A rubber buffer stands between a link bar and a machine's housing and centres their roll. It needs a firm seat above it, fixed to the end wall.

Datum: the wall's outer face, at the height of the buffer's top.

- Buffer: 40 mm diameter, 60 high, with an M8 thread in its top. Its axis is 27 mm out from the wall.
- Wall: 1.9 mm aluminium, with two M5 threaded inserts, 17 mm either side of the buffer's axis and 32 mm below the datum.
- Above: a connector's flange begins 8 mm over the datum, and screw heads must pass under it.
- Load: about 500 N upward when the buffer is pressed 7 mm at the end of the roll.
- Wet, with slurry splash.
- 400 pieces a year.

The seat overhangs the wall by 47 mm and has only 8 mm above it, which rules out a gusset on top. A plain angle works: 3 mm S235, cut by laser and bent once, 52 mm wide. It is then painted black all over, since bare steel would rust in the slurry splash.

With 500 N acting 25.5 mm from the middle of the upright leg, the bend carries 12.8 N m. That is 12 800 / (52 x 3.04² / 6) = 160 MPa, under the yield of 235. The push turns the top of the upright leg against the wall, so the two screws 32 mm below share only some 470 N of pull, and the thin sheet can bear that.

The bend's inside radius is 3 mm and ends about 1 mm short of the buffer's edge, so the rubber seats flat. The plate and a low button-head M8 take 7.4 of the 8 mm above.

CAD program (build123d, mm):

```python
"""Buffer bracket. Angle on the end wall; the buffer hangs under its flat leg."""

from math import radians, tan
from build123d import *

DECK_T = 3.04
HOOD_Y = 533
SLEEVE = 38.1
LINK_COLLAR = 11
BUFFER_D = 40
BUFFER_OUT = 3
BRACKET_W = 52
BRACKET_SCREW_X = 17
BRACKET_DROP = 32
DECK_Y = 527
LINK_Y = DECK_Y + LINK_COLLAR + SLEEVE / 2
THREAD = {3: (0.5, 5.5, 5.7, 5.5, 2.4), 4: (0.7, 7, 7.6, 7, 3.2), 5: (0.8, 8.5, 9.5, 8, 4.7), 6: (1, 10, 10.5, 10, 5.2),
          8: (1.25, 13, 14, 13, 6.8), 10: (1.5, 16, 17.5, 16, 8.4), 12: (1.75, 18, 21, 18, 10.8), 16: (1, 24, 28, 24, 14.8)}
CLEAR = {3: 3.4, 4: 4.5, 5: 5.5, 6: 6.6, 8: 9, 10: 11}
SIGNS = (-1, 1)
UP = (0, 0, 1)


def facing(point, way):
    """The place at a point whose z axis looks that way."""
    return Plane(point, z_dir=way).location


def turned(outline):
    """Revolves an outline of (diameter, z) about z."""
    with BuildPart() as body:
        with BuildSketch(Plane.XZ):
            Polygon(*[(d / 2, z) for d, z in outline], align=None)
        revolve(axis=Axis.Z)
    return body.part


def drill(at, way, d, depth, point=False, sink=0):
    """The room that a drill takes from a point on, with its cone if blind, and a 90 degree countersink."""
    mouth = [(sink, 0), (d, (sink - d) / 2)] if sink else [(d, 0)]
    core = d - THREAD[d][0] if point == "tap" else d
    floor = [(d, depth - 4), (core, depth - 4), (core, depth)] if point == "tap" else [(d, depth)]
    return facing(at, way) * turned([(0, 0), *mouth, *floor, (0, depth + 0.3 * core * bool(point))])


def folded(panels, bends, t, r):
    """A piece of sheet t thick. Panels: its flat faces on one side, anticlockwise as seen from there; bends: pairs of panels that meet, inside radius r."""
    panels = [[Vector(p) for p in panel] for panel in panels]
    normals = [sum((a.cross(b) for a, b in zip(p, p[1:] + p[:1])), Vector()).normalized() for p in panels]
    flats, lines = list(panels), []
    for i, j in bends:
        along = normals[i].cross(normals[j]).normalized()
        root = min(panels[j], key=lambda p: abs((p - panels[i][0]).dot(normals[i])))
        convex = sum((p - root).dot(normals[i]) for p in panels[j]) < 0
        angle = normals[i].get_angle(normals[j])
        setback = (r + t * convex) * tan(radians(angle / 2))
        inward = {i: normals[i].cross(along) * (1 if convex else -1), j: normals[j].cross(along) * (-1 if convex else 1)}
        for k, way in inward.items():
            reach = [(p, (p - root).dot(way) - setback) for p in flats[k]]
            flats[k] = []
            for (a, da), (b, db) in zip(reach, reach[1:] + reach[:1]):
                flats[k] += [a] * (da >= 0) + ([a + (b - a) * (da / (da - db))] if da * db < 0 else [])
        lines.append((i, root, along, inward, setback, convex, angle))
    solids = [Solid.extrude(Face(Wire.make_polygon(flat)), -t * n) for flat, n in zip(flats, normals)]
    for i, root, along, inward, setback, convex, angle in lines:
        spans = [[(p - root).dot(along) for p in flats[k] if abs((p - root).dot(way) - setback) < 1e-4] for k, way in inward.items()]
        a, b = (root + inward[i] * setback + along * s for s in (max(map(min, spans)), min(map(max, spans))))
        edge = Face(Wire.make_polygon([a, b, b - normals[i] * t, a - normals[i] * t]))
        solids.append(Solid.revolve(edge, angle, Axis(a + normals[i] * (-r - t if convex else r), along)))
    return solids[0].fuse(*solids[1:]).clean()


def section(profile, y0, y1, t, r):
    """Sheet bent to a profile of (x, z), lying to the right of it, from y0 to y1."""
    panels = [[(xa, y0, za), (xb, y0, zb), (xb, y1, zb), (xa, y1, za)] for (xa, za), (xb, zb) in zip(profile, profile[1:])]
    return folded(panels, [(k, k + 1) for k in range(len(panels) - 1)], t, r)


BUFFER_Y = LINK_Y + BUFFER_OUT

out = BUFFER_Y - HOOD_Y
with BuildPart() as bracket:
    add(section([(0, -BRACKET_DROP - 12), (0, DECK_T), (out + BUFFER_D / 2, DECK_T)], -BRACKET_W / 2, BRACKET_W / 2, DECK_T, DECK_T))
    add([drill((0, s * BRACKET_SCREW_X, -BRACKET_DROP), (1, 0, 0), CLEAR[5], DECK_T) for s in SIGNS], mode=Mode.SUBTRACT)
    add(drill((out, 0, 0), UP, CLEAR[8], DECK_T), mode=Mode.SUBTRACT)

result = bracket.part
```
